Slide that carries a torch's height column along a bar. Datum: bar axis at the block's middle; x along the bar, y back, z up.

- Bar 28 mm. Its rack faces back and up, 35 degrees above level; a keyway lies opposite. A brass key, 8 wide and 48 long, has its back 17 from the axis and needs two M4 screws at x ±14 and an M5 friction screw between.
- Bar pinion: 18 mm journal, axis 21 from the bar on the rack side, square to bar and rack direction. Needs a bore from -8 to 36 along it.
- Column 18 mm, upright at y 42.
- Column pinion: same journal and bore, along x at y 58, z 3.
- An M4 keeper at 27 along each pinion.
- M5 lock screw into the column from the left, z -8. From the right, z -7: an 8 mm sprung key behind an M10 plug.

Loads: 25 N weight; 100 N along y, 177 below the bar. 3,000 a year.

Four bores in three directions must keep their places to each other, so one casting holds them all. A356, gravity die-cast with side cores, allows the thick bosses that they need. Plain bores in the aluminium do for slides moved by hand.

The knock sets the column's guide. 100 N at 186 mm below its middle is 18.6 N m. A guide 52 mm tall takes that as about 540 N near each end; a shorter one would be loaded more and show more play. A web 16 mm wide ties the guide to the bar's sleeve.

The sleeve is also 52 mm long and 42 mm across its middle. A slot 8 mm wide runs right through it for the key, and a flat pad behind gives the three screws thread. Both pinion bores are blind, so the pinions go in from one end and the M4 keepers hold them. The key's 8 mm bore and the M10 thread share one axis, machined from the right.

The model, in build123d:

```python
"""Torch block."""

from collections import namedtuple
from math import radians, tan
from build123d import *

RIGHT = (1, 0, 0)
LEFT = (-1, 0, 0)
BACK = (0, 1, 0)
UP = (0, 0, 1)
DOWN = (0, 0, -1)
PITCH = {3: 0.5, 4: 0.7, 5: 0.8, 6: 1, 8: 1.25, 10: 1.5}
DRAFT = 1.5
Drilling = namedtuple("Drilling", "at along d depth tap tap_depth pitch sink reamed", defaults=(0, 0, 0, 0, False))
Gear = namedtuple("Gear", "module teeth backlash helix", defaults=(0,))


def tapped(at, along, size, length, pitch=None):
    """A tapped hole, drilled three pitches deeper than its thread."""
    pitch = pitch or PITCH[size]
    return Drilling(at, along, round(size - pitch + 0.01, 1), length + 3 * pitch, size, length, pitch)


def reamed(at, along, d, depth):
    return Drilling(at, along, d, depth, reamed=True)


def point(frame, x=0, y=0, z=0):
    return tuple((frame * Pos(x, y, z)).position)


def way(frame, local=UP):
    return tuple(Vector(point(frame, *local)) - frame.position)


BAR_D = 28
LEAN_ANGLE = 35
LEAN = Rot(LEAN_ANGLE, 0, 0)  # its y points from the bar to a pinion, its z along the pinion
PINION_GEAR = Gear(1, 16, 0.12)
PINION_BORE = 18
PINION_R = PINION_GEAR.module * PINION_GEAR.teeth / 2
BAR_RACK = BAR_D / 2 - PINION_GEAR.module
PINION_OFFSET, PINION_FLOOR, PINION_TOP, HOUSING_D, KEEPER_Z, KEEPER_SEAT = BAR_RACK + PINION_R, -8, 36, 28, 27, 13.4
KEYWAY_FLOOR = 11.8
KEY_LIFT = 0.2  # a vee key bears on both flanks, and stays this far off the floor
GIB_SLOT_W = 8
GIB_H = 5
GIB_SCREWS = (-14, 14)
GIB_NOSE = KEYWAY_FLOOR + KEY_LIFT
GIB_BACK, GIB_PAD, GIB_PAD_W = GIB_NOSE + GIB_H, 23, 20
SLEEVE_D = 42
BLOCK_HALF = 26
KEEPER_HOLE = tapped(point(LEAN, KEEPER_SEAT, PINION_OFFSET, KEEPER_Z), LEFT, 4, 6.5)
GIB_HOLES = [tapped(point(LEAN, x, -GIB_PAD), way(LEAN, BACK), 4, 11) for x in GIB_SCREWS]
BLOCK_PAD_HOLES = [*GIB_HOLES, tapped(point(LEAN, 0, -GIB_PAD), way(LEAN, BACK), 5, 11)]
COLUMN_D, COLUMN_OFFSET, GUIDE_D, GUIDE_ENDS, SPOT_D = 18, 42, 28, (-17, 35), 10
BLOCK_WEB, BLOCK_WEB_HALF = [(10, -13), (34, -13), (34, 10), (10, 10)], 8  # from the bar's sleeve to the column's guide
COLUMN_RACK = COLUMN_D / 2 - PINION_GEAR.module
LIFT_Y = COLUMN_OFFSET + COLUMN_RACK + PINION_R
LIFT_Z = 3
LIFT_KEEPER_HOLE = tapped((KEEPER_Z, LIFT_Y, LIFT_Z + KEEPER_SEAT), DOWN, 4, 6.5)
LIFT_LOCK_HOLE = tapped((-16, COLUMN_OFFSET, -8), RIGHT, 5, 9.5)
DRAG_Z = -7
DRAG_BORE = 8
DRAG_BOSS_D = 15
DRAG_PLUG = (10, 8)
DRAG_PLUG_HOLE = tapped((35, COLUMN_OFFSET, DRAG_Z), LEFT, DRAG_PLUG[0], 11)
DRAG_KEY_HOLE = reamed(DRAG_PLUG_HOLE.at, LEFT, DRAG_BORE, 29)


def outline(corners, plane=Plane.XY, inset=0):
    """A polygon with rounded corners."""
    flat = [corner[:2] for corner in corners]
    clockwise = sum(a[0] * b[1] - a[1] * b[0] for a, b in zip(flat, flat[1:] + flat[:1])) < 0
    with BuildSketch(plane) as sketch:
        Polygon(*(flat[::-1] if clockwise else flat), align=None)
        for x, y, *radius in corners:
            if radius:
                fillet(sketch.vertices().sort_by_distance((x, y, 0))[0], radius[0])
        if inset:
            offset(amount=-inset, kind=Kind.INTERSECTION)
    return sketch.sketch


def half_section(outside, inside=None, plane=Plane.XY):
    """The half section of a round piece about the plane's normal; solid if it has no inside."""
    inside = inside or [(0, outside[0][1])]
    if inside[0][0] == 0:
        inside = [(0, outside[0][1]), *inside]
    if inside[-1][0] == 0:
        inside = [*inside, (0, outside[-1][1])]
    corners = list(dict.fromkeys((d / 2, z) for d, z in [*outside, *reversed(inside)]))
    return outline(corners, Plane(plane.origin, plane.x_dir, -plane.y_dir))


def turn(outside, inside=None, at=(0, 0, 0), along=UP, mode=Mode.ADD):
    """Revolves a profile about a line."""
    revolve(half_section(outside, inside, Plane(at, z_dir=along)), Axis(at, along), mode=mode)


def straight(d, start, end):
    return [(d, start), (d, end)]


def tapered(d, length, draft=DRAFT):
    """A cast boss that is d across at its free end, and widens toward its root."""
    return [(d, 0), (d + 2 * length * tan(radians(draft)), length)]


def crowned(d, start, end, flat=()):
    """A cast barrel that lies in the parting: its ends slope for draft, but for those that are faced."""
    low, high = [0 if z in flat else d / 2 * tan(radians(3)) for z in (start, end)]
    return [(0, start), (d - 2, start + low), (d, start + low + 1), (d, end - high - 1), (d - 2, end - high), (0, end)]


def drill(*holes):
    """Drilled holes with their points; threads are plain, at the major diameter."""
    cuts = []
    for hole in holes:
        if hole.tap:
            mouth = [(hole.tap, -0.5), (hole.tap, hole.tap_depth), (hole.d, hole.tap_depth)]
        elif hole.sink:
            mouth = [(hole.sink, 0), (hole.d, (hole.sink - hole.d) / 2)]
        else:
            mouth = [(hole.d, -0.5)]
        section = half_section([*mouth, (hole.d, hole.depth), (0, hole.depth + 0.3 * hole.d)], plane=Plane(hole.at, z_dir=hole.along))
        cuts.append(Solid.revolve(section.face(), 360, Axis(hole.at, hole.along)))
    add(cuts, mode=Mode.SUBTRACT)


def bore(at, along, d, depth, lead_in=0.5):
    """A flat-bottomed bore with a lead-in."""
    mouth = [(d + 2 * lead_in + 2, -1), (d, lead_in)] if lead_in else [(d, -1)]
    turn([*mouth, (d, depth)], at=at, along=along, mode=Mode.SUBTRACT)


def spot_face(hole, d=SPOT_D):
    turn(straight(d, -8, 0), at=hole.at, along=hole.along, mode=Mode.SUBTRACT)


def cut_box(xs, ys, zs):
    with Locations(tuple(sum(span) / 2 for span in (xs, ys, zs))):
        Box(*(abs(b - a) for a, b in (xs, ys, zs)), mode=Mode.SUBTRACT)


def add_bar_sleeve(half):
    """The sleeve on the bar, its gib pad and the leaning pinion housing."""
    end_d = SLEEVE_D - 2 * half * tan(radians(1))
    turn([(end_d - 2, -half), (end_d, 1 - half), (SLEEVE_D, 0), (end_d, half - 1), (end_d - 2, half)], along=RIGHT)
    pad = [(-GIB_PAD - 1, -GIB_PAD_W / 2, 2), (-10, -GIB_PAD_W / 2 - 4), (-10, GIB_PAD_W / 2 + 4), (-GIB_PAD - 1, GIB_PAD_W / 2, 2)]
    for side in (-1, 1):
        extrude(outline(pad, Plane(LEAN * Plane.YZ.location)), side * (half - 2), taper=1)
    turn(crowned(HOUSING_D, PINION_FLOOR - 4, PINION_TOP, [PINION_TOP]), at=point(LEAN, 0, PINION_OFFSET), along=way(LEAN))


def cut_bar_sleeve(half):
    bore((half, 0, 0), LEFT, BAR_D, 2 * half)
    bore(point(LEAN, 0, PINION_OFFSET, PINION_TOP), way(LEAN, DOWN), PINION_BORE, PINION_TOP - PINION_FLOOR)
    with Locations(LEAN):
        cut_box((-half, half), (-GIB_BACK - 0.3, 0), (-GIB_SLOT_W / 2, GIB_SLOT_W / 2))
        cut_box((-half, half), (-GIB_PAD - 5, -GIB_PAD), (-GIB_PAD_W, GIB_PAD_W))
    spot_face(KEEPER_HOLE)
    drill(KEEPER_HOLE)


def block_blank():
    with BuildPart() as block:
        add_bar_sleeve(BLOCK_HALF)
        turn(crowned(GUIDE_D - 0.5, *GUIDE_ENDS, GUIDE_ENDS), at=(0, COLUMN_OFFSET, 0))
        turn([(HOUSING_D - 3, PINION_FLOOR - 4), (HOUSING_D + 0.4, PINION_FLOOR - 2), (HOUSING_D + 1, 0), (HOUSING_D - 0.5, PINION_TOP)], at=(0, LIFT_Y, LIFT_Z), along=RIGHT)
        turn(tapered(11, 6, 3), at=LIFT_LOCK_HOLE.at, along=RIGHT)
        turn(tapered(DRAG_BOSS_D, 26, 2), at=DRAG_PLUG_HOLE.at, along=LEFT)
        for side in (-1, 1):
            extrude(outline(BLOCK_WEB, Plane.YZ), side * BLOCK_WEB_HALF, taper=2)
    return block.part


with BuildPart() as block:
    add(block_blank())
    cut_bar_sleeve(BLOCK_HALF)
    bore((0, COLUMN_OFFSET, GUIDE_ENDS[1]), DOWN, COLUMN_D, GUIDE_ENDS[1] - GUIDE_ENDS[0])
    bore((PINION_TOP, LIFT_Y, LIFT_Z), LEFT, PINION_BORE, PINION_TOP - PINION_FLOOR)
    spot_face(LIFT_KEEPER_HOLE)
    drill(LIFT_KEEPER_HOLE, LIFT_LOCK_HOLE, DRAG_PLUG_HOLE, DRAG_KEY_HOLE, *BLOCK_PAD_HOLES)

result = block.part
```
